Design the floor, back and roof of a dredger's open-fronted hood. Origin: the auger's axis at mid-width; y to the rear, z up.

- The auger sweeps 180 diameter.
- End plates, welded on, have inner faces at x ±292.
- A digging bar lies under the floor: top at z −100, y −129 to −29. Its front is bevelled at 30°, and the bevel meets the top at y −105. Nine M8 studs, welded to the floor's underside at y −77, hold the bar.
- The carrying plate's front face is at y 111, and its lower edge at z −90. Its M10 threads are at x ±75, z −30; x ±125, z 15; x ±178, z 15 and −65. Its suction opening, 95.6, is at z −26.
- Two clamps for a water tube sit on a level face at z 145, each with an M8 bolt at y −4, x −166 and 256.

Loads at the lip: 3 kN down, 2.5 kN rearward. Silt must not pack behind the auger. 60 a year.

One sheet can form floor, back, slope and roof, which leaves no weld across the silt's path. It is 304, 4 thick and 584 wide, cut by laser and bent three times: 90°, 45° and 45°.

The slope cuts off the upper rear corner. Back and slope then both pass 16 to 17 behind the flights, so silt has no upper corner to pack into. The lower rear corner stays square and may fill. The floor passes 6 below the flights. A level strip at the top, 26 deep ahead of its bend, seats the clamps.

The floor starts at y −104, and its edge is ground at 30° to carry on the bar's bevel. The clamps' 9 mm holes lie close to a bend and are drilled after bending; cut before it, they would stretch.

Eight 11 mm holes take the carrying plate's bolts. The 3 kN at the lip makes 720 N·m at the back. If the upper four bolts take it all, each sees about 1.7 kN.

The part in OpenSCAD (millimetres):

```openscad
// Hood shell. The origin lies at mid-width, 139 ahead of the auger's axis and 120 below it.

$fn = 96;
eps = 0.01;

SIDES = [-1, 1];
CLEAR_8 = 9;
CLEAR_10 = 11;
HOOD_HALF = 300;
HOOD_T = 4;
HOOD_END_T = 8;
HOOD_FLOOR = 20;
HOOD_BACK = 250;
HOOD_TOP = 265;
HOOD_IN = HOOD_HALF - HOOD_END_T;
LIP_BEVEL = 30;
LIP_LAND = 1;
FLOOR_FRONT = 35;
HOOD = [[FLOOR_FRONT, HOOD_FLOOR], [HOOD_BACK, HOOD_FLOOR], [HOOD_BACK, 165], [150, HOOD_TOP], [120, HOOD_TOP]];
HOOD_BOLTS = [for (s = SIDES, p = [[75, 90], [125, 135], [178, 135], [178, 55]]) [s * p[0], p[1]]];
DUCT_D = 101.6;  // 3 1/2 inch pipe
DUCT_WALL = 3;
DUCT_Z = 94;
BAR_CLAMPS = [-166, 256];
BAR_BOLT_Y = 135;
BEND_STEPS = 24;

// The corners of a bent sheet's inside face, which lies to the left of the outside's.
function inner_corners(corners, thick) =
    let (
        last = len(corners) - 1,
        lefts = [for (i = [0 : last - 1])
            let (d = corners[i + 1] - corners[i]) [-d[1], d[0]] / norm(d)]
    )
    [for (i = [0 : last])
        let (a = lefts[max(i - 1, 0)], b = lefts[min(i, last - 1)])
        corners[i] + (a + b) * thick / (1 + a * b)];

function bend_radius(thick) = 1.25 * thick;

function heading(a, b) = atan2(b[1] - a[1], b[0] - a[0]);

// One face of a sheet with left-hand bends, inset from the outside corners.
function bent_line(corners, inset, radius) =
    let (
        last = len(corners) - 1,
        ends = inner_corners(corners, inset),
        centres = inner_corners(corners, inset + radius)
    )
    concat(
        [ends[0]],
        [for (i = [1 : last - 1])
            let (
                from = heading(corners[i - 1], corners[i]) - 90,
                to = heading(corners[i], corners[i + 1]) - 90
            )
            for (k = [0 : BEND_STEPS])
                let (angle = from + (to - from) * k / BEND_STEPS)
                centres[i] + radius * [cos(angle), sin(angle)]],
        [ends[last]]
    );

// Section of a sheet that is bent along parallel lines.
module bent_section(corners, thick) {
    outside = bent_line(corners, 0, bend_radius(thick) + thick);
    inside = bent_line(corners, thick, bend_radius(thick));
    polygon(concat(outside, [for (i = [len(inside) - 1 : -1 : 0]) inside[i]]));
}

// What is cut off the front of a plate whose lower edge lies at y, z.
module bevel(y, z, thick) {
    translate([y, z + LIP_LAND])
        polygon([[-eps, 0], [0, 0], [thick / tan(LIP_BEVEL), thick], [-eps, thick]]);
}

// Extrudes a section in y and z to both sides of mid-width.
module across(half) {
    rotate([90, 0, 90])
        linear_extrude(height = 2 * half, center = true)
            children();
}

module back_hole(x, z, d) {
    translate([x, HOOD_BACK, z])
        rotate([90, 0, 0])
            cylinder(d = d, h = 3 * HOOD_T, center = true);
}

difference() {
    across(HOOD_IN) bent_section(HOOD, HOOD_T);

    back_hole(0, DUCT_Z, DUCT_D - 2 * DUCT_WALL);

    for (p = HOOD_BOLTS)
        back_hole(p[0], p[1], CLEAR_10);

    for (x = BAR_CLAMPS)
        translate([x, BAR_BOLT_Y, HOOD_TOP])
            cylinder(d = CLEAR_8, h = 3 * HOOD_T, center = true);

    across(HOOD_HALF) bevel(FLOOR_FRONT, HOOD_FLOOR, HOOD_T);
}
```
